Please design the holder between a cross slide and the rod of a welding torch. The rod is 15 mm, horizontal, and runs along the seam. Zero is its axis. The slide's upright pad faces backwards; its centre is 100 mm straight above the rod, and the slide leans by 11° about the rod's direction, down toward the weld. The rod is to be gripped from 44 mm behind the pad's face onwards, over no more than 60 mm, because the torch hangs 135 mm behind the pad.

The pad has M5 threads 15 mm above and below its centre, square to the slide, and 4 mm dowels, which stand out by 5 mm, along the slide, 5 mm to the weld's side and 10 mm to the other. Torch and lead weigh 1 kg, and the lead may pull with 20 N, 190 mm from the rod's axis. The welder turns the rod by hand and locks it without tools, with less than 50 N, many times a day. 300 a year.

Pad and rod lie 100 mm apart in height and 44 mm in depth, so the bracket is a crank: a head on the pad, a sloping body, and a 28 mm sleeve, 58 mm long, on the rod. One A356 sand casting gives all that. It parts along its middle plane, narrows to both sides, and has 2 mm of stock on pad and sleeve end. The pad's holes are turned by 11°, so the bracket hangs plumb.

The screws sit in 10 mm bores, about 5 mm deep at the upper screw and 20 mm at the lower, with 8 mm of metal under their heads, so short M5 screws do. One dowel gets a hole, the other a slot.

The sleeve has a 2 mm slit and a lug for an M6 clamp lever. The lead's pull is 3.8 N·m. With 40 N on a 50 mm lever the screw draws 1.7 kN, which the lug's leverage raises to about 4.6 kN on the rod. At a friction of 0.15 that holds 10 N·m. The lower lug is bored for a steel thread insert, as daily use would wear out a thread in cast aluminium.

CAD program (CadQuery, mm):

```python
"""Far bracket. It hangs plumb on the leaning slide. y is up, x points to the weld's side, and z forward to the pad.
The origin lies on the rod's axis, at the sleeve's front end, 44 mm behind the pad's face."""

import math
import cadquery as cq

SIDES = (-1, 1)
CLEAR = {3: 3.4, 4: 4.5, 5: 5.5, 6: 6.6, 8: 9}
LEAD_IN = 0.3
DRILL_POINT = 140
REAM_STOCK = 0.2
SLIP = 0.02
DRAFT = 1.5

MOUNT_PITCH = 30
MOUNT_DOWELS = (-5, 10)  # along the slide from the pad's screws
ARM_TILT = 11
HOLDER_T = 8
HOLDER_L = 58
FAR_DOWN, FAR_BACK, FAR_PLATE, FAR_STOCK = 100, 44, 9, 2  # the far bracket is cranked back behind the cross slide
FAR_TOP, FAR_HEEL, FAR_KNEE, FAR_ELBOW = (14, 124), 77, (2, 38), (-34, 26)
SLEEVE_D, ROD_D, LUG_T, LIP_X, LUG_X, LUG_Z, LUG_R, LUG_FILLET, SLIT_W, LUG_SEAT, LUG_SEAT_D = 28, 15, 18, 15, 19, -34, 7.5, 3.5, 2, 6.8, 13
INSERT_D = 8
SLEEVE_LEAD_IN = 0.6
DOWEL_D = 4
DOWEL_ROOM = 5.5
DOWEL_SLOT_W, DOWEL_FLOAT = DOWEL_D + SLIP, 1  # the second dowel of a pair stands in a slot, which is so much longer than wide


def outline_of(points, radius):
    """A closed outline with round corners."""
    return cq.Sketch().polygon([*points, points[0]]).vertices().fillet(radius)


def parted(outline, reach):
    """What an outline in y and z casts when it narrows to both sides of a parting at x = 0."""
    return outline.extrude(reach, taper=DRAFT).mirror("YZ", union=True)


def far_bracket_casting():
    """One casting from the cross slide's pad down to the sleeve, which lies on the origin. Pad and sleeve's end have stock on them."""
    stock, r, (top_x, top_y), reach = FAR_STOCK, SLEEVE_D / 2, FAR_TOP, 2 - FAR_ELBOW[0]
    side = outline_of([(0, 0), (0, -FAR_PLATE), (FAR_KNEE[1], -FAR_PLATE), (top_y, FAR_BACK - HOLDER_T),
                       (top_y, FAR_BACK + stock), (FAR_HEEL, FAR_BACK + stock), (FAR_ELBOW[1] + 4, 0)], 2)
    front = outline_of([(FAR_KNEE[0], 0), FAR_KNEE, (top_x, top_y + 5), (-top_x, top_y + 5), FAR_ELBOW, (-r + 1, 0)], 4)
    crank = parted(cq.Workplane("YZ").placeSketch(side), reach).intersect(
        cq.Workplane("XY", origin=(0, 0, -2 * FAR_BACK)).placeSketch(front).extrude(4 * FAR_BACK)
    )

    neck = LUG_R + 1 - LIP_X / LUG_X  # half the lug's height where it leaves the lip
    lug = (
        cq.Workplane("XZ", origin=(0, LUG_T, 0))
        .moveTo(0, stock)
        .lineTo(LIP_X, stock)
        .lineTo(LIP_X, LUG_Z + neck)
        .lineTo(LUG_X, LUG_Z + LUG_R)
        .threePointArc((LUG_X + LUG_R, LUG_Z), (LUG_X, LUG_Z - LUG_R))
        .lineTo(LIP_X, LUG_Z - neck)
        .lineTo(LIP_X, -HOLDER_L - 2 * stock)
        .lineTo(0, -HOLDER_L - 2 * stock)
        .close()
        .extrude(2 * LUG_T)
        .edges(cq.selectors.BoxSelector((LIP_X - 1, -1, LUG_Z - 1.5 * LUG_R), (LIP_X + 1, 1, LUG_Z + 1.5 * LUG_R)))
        .fillet(LUG_FILLET)
    )
    sleeve_l = HOLDER_L + stock
    return (
        lug.intersect(parted(cq.Workplane("YZ").rect(LUG_T, 4 * HOLDER_L), reach))
        .union(cq.Workplane("XY").cylinder(4 * HOLDER_L, r))
        .intersect(parted(cq.Workplane("YZ").center(0, -sleeve_l / 2).rect(2 * SLEEVE_D, sleeve_l), reach))
        .union(crank)
    )


def finish_sleeve(part):
    """Bores and slits the sleeve of the bracket. The lever draws the slit shut on the rod, by a steel insert in the lower lug."""
    lug = cq.Workplane("XZ", origin=(LUG_X, 0, LUG_Z))
    for s in SIDES:
        part = part.cut(lug.workplane(offset=s * LUG_SEAT).circle(LUG_SEAT_D / 2).extrude(s * LUG_T / 2))
    slit = cq.Workplane("XY").center(LUG_X, 0).rect(2 * LUG_X, SLIT_W).extrude(-HOLDER_L)
    r = ROD_D / 2
    bore = (
        cq.Workplane("XZ")
        .polyline([(0, 0), (r + SLEEVE_LEAD_IN, 0), (r, -SLEEVE_LEAD_IN),
                   (r, -HOLDER_L + SLEEVE_LEAD_IN), (r + SLEEVE_LEAD_IN, -HOLDER_L), (0, -HOLDER_L)])
        .close()
        .revolve(360, (0, 0, 0), (0, 1, 0))
    )
    return (
        part.cut(slit)
        .cut(bore)
        .cut(lug.circle(CLEAR[6] / 2).extrude(-LUG_SEAT))
        .cut(lug.circle(INSERT_D / 2).extrude(LUG_SEAT))
    )


def locate(part, pad, first, second):
    """Cuts locating seats out of the part: a reamed hole, and a dowel's slot that points at it, so that both pins always go in."""
    r, core = DOWEL_D / 2, (DOWEL_D - REAM_STOCK) / 2
    core_depth = DOWEL_ROOM + 1
    tip = core / math.tan(math.radians(DRILL_POINT / 2))
    hole = (
        cq.Workplane("XZ", origin=pad.plane.toWorldCoords(first).toTuple())
        .polyline([(0, 0), (r + LEAD_IN, 0), (r, -LEAD_IN), (r, -DOWEL_ROOM),
                   (core, -DOWEL_ROOM), (core, -core_depth), (0, -core_depth - tip)])
        .close()
        .revolve(360, (0, 0, 0), (0, 1, 0))
    )
    mouth_w = DOWEL_SLOT_W + 2 * LEAD_IN
    slot = pad.pushPoints([second]).slot2D(DOWEL_FLOAT + DOWEL_SLOT_W, DOWEL_SLOT_W).extrude(-DOWEL_ROOM)
    mouth = pad.pushPoints([second]).slot2D(DOWEL_FLOAT + mouth_w, mouth_w).extrude(-LEAD_IN, taper=45)
    return part.cut(hole).cut(slot).cut(mouth)


part = far_bracket_casting().intersect(
    cq.Workplane("XY", origin=(0, 0, -HOLDER_L))
    .box(4 * FAR_DOWN, 4 * FAR_DOWN, FAR_BACK + HOLDER_L, centered=(True, True, False))
)
part = finish_sleeve(part)

pad = cq.Workplane("XY", origin=(0, FAR_DOWN, FAR_BACK)).transformed(rotate=(0, 0, -ARM_TILT))
screws = [(0, s * MOUNT_PITCH / 2) for s in SIDES]
part = part.cut(pad.pushPoints(screws).circle(CLEAR[5] / 2).extrude(-FAR_BACK))
part = part.cut(pad.workplane(offset=-HOLDER_T).pushPoints(screws).circle(10 / 2).extrude(-FAR_BACK))
part = locate(part, pad, *[(-x, 0) for x in MOUNT_DOWELS])

result = part
```
